Each of a toy robot's two ears has a round pocket that needs a cover: 200,000 a year. Heights count outward from the ear's seat on the head.

- Pocket: 29.9 mm across at its mouth, 6.3 mm up, and 29.8 at its floor, 3.2 mm up.
- In the centre, a socket 5.2 mm across goes down to −0.3 mm. Its end wall is 1.4 mm thick with a 2.5 mm hole, reached from behind before the head is closed.
- Two openings in the floor, 7.5 to 11 mm above and below the centre, have to be hidden.
- The cover may stand 2 mm proud of the ear.
- A child's pull of 90 N must not bring it off, and nothing may show how it is held.

The hole behind the socket invites a hidden screw, so the cap is a disc with one boss. It is injection moulded in ABS, 29.6 mm across, which leaves 0.1 mm round it near the pocket's floor and 0.24 at its mouth.

The boss, 4.9 mm across, reaches the end of the socket. A 2.3 × 6 mm tapping screw through the 1.4 mm wall has about 2.8 mm of full thread in it. At 90 N that is 90 / (π × 2.3 × 2.8) = 4.4 MPa of shear, which ABS bears easily. The pilot hole stops 1.1 mm below the face.

The disc is about 1.7 mm thick in the middle. Its rim goes down to the pocket's floor, so the cap sits level and covers both openings. A raised ring with a shallow groove inside it dresses the face, and stands 1 mm proud of the ear.

The model, in OpenSCAD:

```openscad
// Ear cap.

$fn = 96;

RIB_DRAFT = 0.6;
ROOT = 0.5;
PILOT_D = 1.8;
BOSS_D = 5;
EAR_H = 6.3;
EAR_CAP_R = 14.8;
EAR_FLOOR = 3.2;
eps = 0.01;

// A round hole, d across at z0, where it opens; it narrows toward z1 by the draft.
module pilot(d, z0, z1, draft = RIB_DRAFT) {
    translate([0, 0, z0 - eps])
        cylinder(h = z1 - z0 + eps,
                 r1 = d / 2 + eps * tan(draft),
                 r2 = d / 2 - (z1 - z0) * tan(draft));
}

EAR_BOSS_Z = -0.3;  // where the cap's boss seats

top = EAR_H + 1;
r = EAR_CAP_R;

module cap() {
    difference() {
        rotate_extrude()
            polygon([
                [0, top - 0.3],
                [r - 5, top - 0.4],
                [r - 3.2, top - 0.9],
                [r - 2.4, top],
                [r - 0.7, top],
                [r - 0.1, top - 0.6],
                [r, EAR_FLOOR + ROOT],
                [r - ROOT, EAR_FLOOR],
                [r - 1.4, EAR_FLOOR],
                [r - 1.5, top - 2.2],
                [BOSS_D / 2, top - 2],
                [BOSS_D / 2 - 0.05, EAR_BOSS_Z],
                [0, EAR_BOSS_Z]
            ]);
        pilot(PILOT_D, EAR_BOSS_Z, top - 1.4);
    }
}

cap();
```
